This part holds the sensors at the end of a robot's arm, all looking forward. There are two cameras 19 mm in diameter and 45 mm long, an infrared thermometer and a range sensor of 14 mm, and a laser pointer and a microphone of 9 mm. All are plain barrels. Cameras, thermometer and range sensor must be easy to turn, align and replace. Two flat legs 20 mm wide hold the part from above and below, with their inner faces 47 mm apart. Each has two 3.4 mm holes on its centre line, 4.5 and 15.5 mm from the part's rear face. Up to 1 kg of extra instruments may hang on it. It meets dust and knocks. Three are required yearly.

Six barrels that must look the same way are easiest to align in parallel bores through one block. I mill it from 6061-T6, 60 × 47 × 20 mm. The height is the gap between the legs, and 20 mm of depth guides each barrel and spans both leg screws.

The cameras sit side by side at the top, 34 mm apart, with the thermometer and the range sensor below them and the two small barrels in the middle. Each bore is 0.1 mm larger than its barrel, and at least 2.9 mm of metal is left between neighbours.

The four larger sensors are each held by an M3 set screw from the nearer top or bottom face, through 5 mm of wall, so that they can be turned and swapped. Laser and microphone are glued in. Two M3 threads, 7 mm deep, in the top and two in the bottom take the legs' screws. Holes for extra instruments are drilled to order.

The model, in build123d:

```python
"""Sensor block."""

import math
from collections import namedtuple
from functools import cache
from build123d import *

DOWN = (Align.CENTER, Align.CENTER, Align.MAX)
PITCH = {3: 0.5, 4: 0.7, 5: 0.8, 6: 1, 8: 1.25}
SLIP = 0.05
SERVO = (20, 40, 38)
HORN_T = 4
HORN_GAP = 0.5
HORN_Z = SERVO[2] / 2 + HORN_GAP + HORN_T
LEG_SCREWS = (4.5, 15.5)
HEAD_T, HEAD_WIDE, HEAD_R = 20, 60, 4
Sensor = namedtuple("Sensor", "d length places")
CAMERA, THERMOMETER, RANGER = Sensor(19, 45, ((-17, 9), (17, 9))), Sensor(14, 36, ((-17, -11.5),)), Sensor(14, 30, ((17, -11.5),))
LASER, MICROPHONE = Sensor(9, 30, ((0, 6),)), Sensor(9, 16, ((0, -6),))


def mouth(point, outward):
    """Where a hole begins; z points out of the metal."""
    return Location(Plane(origin=point, z_dir=outward))


def drilled(diameter, depth):
    Cylinder(diameter / 2, depth, align=DOWN, mode=Mode.SUBTRACT)


def blind_thread(size, depth):
    drilled(size, depth)
    drilled(size - PITCH[size], depth + 1.5 * PITCH[size])


def sensor_grub(sensor, x, y):
    """A set screw that bears on a sensor from the nearer of top and bottom."""
    side = math.copysign(1, y)
    return mouth((x, y + side * (sensor.d / 2 + 5), HEAD_T / 2), (0, side, 0))


@cache
def make_sensor_block():
    """z looks forward and y up."""
    with BuildPart() as block:
        with BuildSketch():
            RectangleRounded(HEAD_WIDE, 2 * HORN_Z, HEAD_R)
            for sensor in (CAMERA, THERMOMETER, RANGER, LASER, MICROPHONE):
                with Locations(*sensor.places):
                    Circle(sensor.d / 2 + SLIP, mode=Mode.SUBTRACT)
        extrude(amount=HEAD_T)
        for sensor in (CAMERA, THERMOMETER, RANGER):
            with Locations(*[sensor_grub(sensor, *at) for at in sensor.places]):
                drilled(3, sensor.d / 2)
        with Locations(*[mouth((0, s * HORN_Z, z), (0, s, 0)) for z in LEG_SCREWS for s in (-1, 1)]):
            blind_thread(3, 7)
    return block.part


result = make_sensor_block()
```
